The blades of a robotic mower hang on a disc that turns at 2,290 rpm with 0.17 N m, close over wet grass, sand and the odd stone. Its hub has a flange 42 mm across, a 14 mm spigot below it and three M4 threads on a 32 mm circle; take the flange's face as zero. Three swinging blades pivot at radius 99 mm on M4 shoulder screws, whose shoulders must seat 10.6 mm below zero on something that doesn't creep, and each blade pulls outward with 16 N. A fixed shield leaves 11 mm above zero, and a radius of 131 mm at zero that narrows to 112 mm at the top. The hub's screw heads must not drag in the grass. 10,000 discs a year.

Strength is easily had at 16 N a blade; stiffness, toughness against stones and low mass matter more, because all that turns must also be stopped. Glass-filled PA6 with a 3 mm wall gives these straight from the mould, but toughness only where the inside corners are rounded.

The disc is a shallow dish. Its centre lies against the flange and the outer part drops to 10.5 mm below zero, so the hub's screw heads sit in a hollow 7.5 mm deep and the flat underside slides over the grass. A 7.5 mm upturned rim at radius 108 mm stiffens the edge.

Plastic would creep under the blade screws. At each pivot a thicker boss has a 6 mm hole for a brass insert, sunk in hot from above: its flange holds it against a downward pull, and its end stands 0.1 mm proud below, so the shoulder seats on brass.

Six ribs on top, set between the pivots, stiffen the disc and fan the clippings outward.

With sharp inside corners at the feet of the ribs, bosses and rim, the disc would miss the toughness it needs: in glass-filled PA6 a stone's blow would start a crack there. So they have a radius of 0.75 mm at the ribs and bosses and 1.5 mm at the rim, and the dish's blunt bends have 10 mm on their inside.

The radii also shape what meets the rim. Round bosses would only graze it and leave clefts too narrow for a radius, so the bosses run straight out into it. The rim is as high as they are, because above one of 7 mm they would leave a step of 0.5 mm, too low for the radius. The ribs step down to the same height just before the rim.

The model, in CadQuery:

```python
"""Disc. z = 0 is the ground; the face of the hub's flange, the brief's zero, is at z = 52."""

import math
import cadquery as cq

WALL = 3
CORNER, ROOT, BEND = WALL / 2, WALL / 4, 10  # inside radius at the rim's foot, at the roots of ribs and bosses, and in the dish's bends


def slope(degrees):
    return math.tan(math.radians(degrees))


def turned(*points):
    """A polygon of (radius, z), revolved about Z."""
    return cq.Workplane("XZ").polyline(points).close().revolve(360, (0, 0, 0), (0, 1, 0))


def creases(body):
    """The edges at which two faces meet in an inside corner."""
    solid = body.solids().val()
    found = []
    for edge in solid.Edges():
        faces = edge.ancestors(solid, "Face").Faces()
        if len(faces) != 2:
            continue
        middle = edge.positionAt(0.5)
        a, b = (face.normalAt(middle).normalized() for face in faces)
        across = a - b  # leads into the material at an inside corner, out of it at an outside one
        if across.Length > 0.1 and solid.isInside(middle + across * 0.05):
            found.append(edge)
    return found


CUT_HEIGHT = 40
PIVOT_R = 99
DISC_R = 108
DISC_Z = CUT_HEIGHT + 1.5
DISC_SEAT = 52
INSERT = (6.4, 7.6, 8, 1)  # knurl and flange, across and long. It goes in from above and stands 0.1 proud below, so the blade screw's shoulder seats on brass
INSERT_HOLE = 6
RIM_TOP = DISC_Z + INSERT[1] - 0.1  # the bosses' top too, so that no low step is left between them
DISC_UNDER = [(7.05, DISC_SEAT - WALL), (30, DISC_SEAT - WALL), (66, DISC_Z), (DISC_R, DISC_Z)]

disc = turned(
    *DISC_UNDER,
    (DISC_R - 0.2, RIM_TOP),
    (DISC_R - 2.4, RIM_TOP),
    (DISC_R - 2.6, DISC_Z + WALL),
    (66.3, DISC_Z + WALL),
    (30.3, DISC_SEAT),
    (7.05, DISC_SEAT),
)
disc = disc.edges("%CIRCLE").filter(lambda e: abs(e.radius() - (DISC_R - 2.6)) < 0.01).fillet(CORNER)  # the rim's foot
disc = disc.edges("%CIRCLE").filter(lambda e: min(abs(e.radius() - 30), abs(e.radius() - 66.3)) < 0.01).fillet(BEND)

# bosses that run straight out into the rim
boss_height = RIM_TOP - DISC_Z - 1
boss_grow = boss_height * slope(1)
boss_length, boss_width = DISC_R + 8 - (PIVOT_R - 6.8), 2 * 6.8
boss_foot = cq.Sketch().rect(boss_length + 2 * boss_grow, boss_width + 2 * boss_grow).vertices().fillet(6 + boss_grow)
boss_top = cq.Sketch().rect(boss_length, boss_width).vertices().fillet(6)
boss = (
    cq.Workplane("XY", origin=(PIVOT_R - 6.8 + boss_length / 2, 0, DISC_Z + 1))
    .placeSketch(boss_foot, boss_top.moved(cq.Location(cq.Vector(0, 0, boss_height))))
    .loft(ruled=True)
    .intersect(cq.Workplane("XY").circle(DISC_R - 1).extrude(DISC_SEAT))
)
for angle in range(0, 360, 120):
    disc = disc.union(boss.rotate((0, 0, 0), (0, 0, 1), angle))

# fan ribs that spread the clippings
rib_height = DISC_SEAT + 3 - (DISC_Z + 1)
rib_length = DISC_R - 1.5 - 34
rib_draft = 2 * rib_height * slope(0.6)
rib = (
    cq.Workplane("XY", origin=(34 + rib_length / 2, 0, DISC_Z + 1))
    .rect(rib_length, 2.2)
    .workplane(offset=rib_height)
    .rect(rib_length - rib_draft, 2.2 - rib_draft)
    .loft(ruled=True)
    .intersect(
        turned(
            (30, DISC_SEAT - 1.5),
            (66, DISC_Z + 1.5),
            (DISC_R, DISC_Z + 1.5),
            (DISC_R, RIM_TOP),
            (DISC_R - 5, RIM_TOP),  # down to the rim's height
            (DISC_R - 5.1, DISC_SEAT + 4),
            (30, DISC_SEAT + 4),
        )
    )
)
for angle in range(30, 360, 60):
    disc = disc.union(rib.rotate((0, 0, 0), (0, 0, 1), angle))

disc = disc.newObject(creases(disc)).fillet(ROOT)

insert_holes = cq.Workplane("XY").polarArray(PIVOT_R, 0, 360, 3).circle(INSERT_HOLE / 2).extrude(DISC_SEAT + 4)
hub_screws = cq.Workplane("XY").polarArray(16, 60, 360, 3).circle(4.5 / 2).extrude(DISC_SEAT + 4)
disc = disc.cut(insert_holes).cut(hub_screws)

result = disc
```
